A gearmotor hangs under a brass block and drives a shaft in a cartridge above. This part joins them. Datum: the drive axis (x front to back, y across) and the block's lower face.

- The cartridge has a 16.96 mm pilot 2.5 mm long below that face; its 24.5 mm flange lies flush in the block and must be kept in.
- The gearbox, 32 mm in diameter, has a 16.94 mm pilot 2 mm long and four M3 threads on a 26 mm circle.
- The block has M3 threads at (-2, ±29.5).
- Coolant lines pass at (-2.5, ±20.5), one with an 8 mm hexagon. The part must come off with them connected.
- A gas fitting, 8 mm hexagon, stands at (9, -22) and an earth lug of 5 mm radius at (11, 21.3).
- The room inside the handle is 36 by 68 mm.
- Torque is 3.5 N m in a jam. 150 a year are needed.

The shaft and the gearbox have to share an axis, so one reamed 17 mm bore takes both pilots. They fill 4.5 mm of it, and a 5 mm plate leaves 0.5 mm between them. The same plate covers the cartridge's flange and clamps it into the block.

It is milled from 6061. The load is small: 3.5 N m on two screws 59 mm apart is about 60 N each. The four gearbox screws are countersunk 0.2 mm below the upper face, as that face lies against block and flange.

The lines stand between the bore and the outer screws. Two slots 9.6 mm wide, open to the back, pass the 8 mm hexagon, which is 9.2 mm over its corners. The plate can therefore be lowered and drawn off forwards without opening the water circuit. The two ears stop 2.5 mm behind the drive axis, which keeps them clear of gas fitting and earth lug.

The part in build123d (millimetres):

```python
"""Motor mount. The drive axis stands at x = -4, the block's lower face at z = -185."""

from math import cos, radians, sin, tan
from build123d import *

CLEARANCE = {2.5: 2.9, 3: 3.4, 4: 4.5, 5: 5.5, 6: 6.6, 8: 9}
LEAD_IN = 0.3
CORNER = 3.5  # inside radius of milled outlines


def polar(radius, angle):
    """(x, y) at an angle from -y, positive toward +x."""
    return radius * sin(radians(angle)), -radius * cos(radians(angle))


PIPE_X = -6.5
PIPE_Y = 20.5
DRIVE_X = -4
BLOCK_HALF = 34
BLOCK_END_Z = -185
BLOCK_X0 = -18.9
PILOT_D = 17
MOUNT_T, MOUNT_SLOT_W, MOUNT_SCREWS = 5, 9.6, [(-6, y) for y in (29.5, -29.5)]
MOTOR_D = 32
MOTOR_PCD = 26
MOTOR_SCREWS = [polar(MOTOR_PCD / 2, 45 + 90 * k) for k in range(4)]
DOWN = (Align.CENTER, Align.CENTER, Align.MAX)
CUT = Mode.SUBTRACT


def rounded_path(corners, closed=True):
    """Lines through (u, v) or (u, v, radius) corners."""
    stops, count = [], len(corners)
    for k, (u, v, *radius) in enumerate(corners):
        here = Vector(u, v)
        if not radius:
            stops.append([here])
            continue
        back, ahead = [(Vector(*corners[(k + step) % count][:2]) - here).normalized() for step in (-1, 1)]
        half = radians(back.get_angle(ahead)) / 2
        leg, rise = radius[0] / tan(half), radius[0] / sin(half) - radius[0]
        stops.append([here + back * leg, here + (back + ahead).normalized() * rise, here + ahead * leg])
    edges = []
    for k, stop in enumerate(stops):
        if len(stop) == 3:
            edges.append(Edge.make_three_point_arc(*stop))
        following = stops[(k + 1) % count][0]
        if (closed or k < count - 1) and (following - stop[-1]).length > 1e-4:
            edges.append(Edge.make_line(stop[-1], following))
    return Wire(edges)


class Outline(BaseSketchObject):
    """A polygon whose corners may carry a radius."""

    def __init__(self, *corners, mode=Mode.ADD):
        face = Face(rounded_path(corners))
        super().__init__(face if face.normal_at().Z > 0 else -face, mode=mode)


def patch(u0, u1, v0, v1, radius=0, mode=Mode.ADD):
    """A rectangle between limits."""
    rounding = [radius] if radius else []
    return Outline(*[(u, v, *rounding) for u, v in ((u0, v0), (u1, v0), (u1, v1), (u0, v1))], mode=mode)


def hole(d, depth):
    Cylinder(d / 2, depth, align=DOWN, mode=CUT)


def seat(d, depth):
    """A hole with a lead-in."""
    hole(d, depth)
    Cone(d / 2, d / 2 + LEAD_IN, LEAD_IN, align=DOWN, mode=CUT)


def countersunk(size, depth, sunk=0):
    """For an ISO 10642 head."""
    head, bore = 1.12 * size + sunk, CLEARANCE[size] / 2
    hole(2 * bore, depth)
    Cone(bore, head, head - bore, align=DOWN, mode=CUT)


half, ear = PIPE_Y - MOUNT_SLOT_W / 2, MOUNT_SCREWS[0][0] + 4.5
with BuildPart() as mount:
    with BuildSketch(Plane.XY.offset(BLOCK_END_Z)):
        patch(BLOCK_X0, ear, 0.5 - BLOCK_HALF, BLOCK_HALF - 0.5, 2)
        patch(BLOCK_X0, DRIVE_X + MOTOR_D / 2, -half, half, 2)
        for side in (1, -1):
            patch(PIPE_X - MOUNT_SLOT_W / 2, MOTOR_D, side * half, side * (half + MOUNT_SLOT_W), CORNER, mode=CUT)
        with Locations(*MOUNT_SCREWS):
            Circle(CLEARANCE[3] / 2, mode=CUT)
    extrude(amount=-MOUNT_T)
    with Locations((DRIVE_X, 0, BLOCK_END_Z)):
        seat(PILOT_D, MOUNT_T)
        with Locations(*MOTOR_SCREWS):
            countersunk(3, MOUNT_T, 0.2)

result = mount.part
```
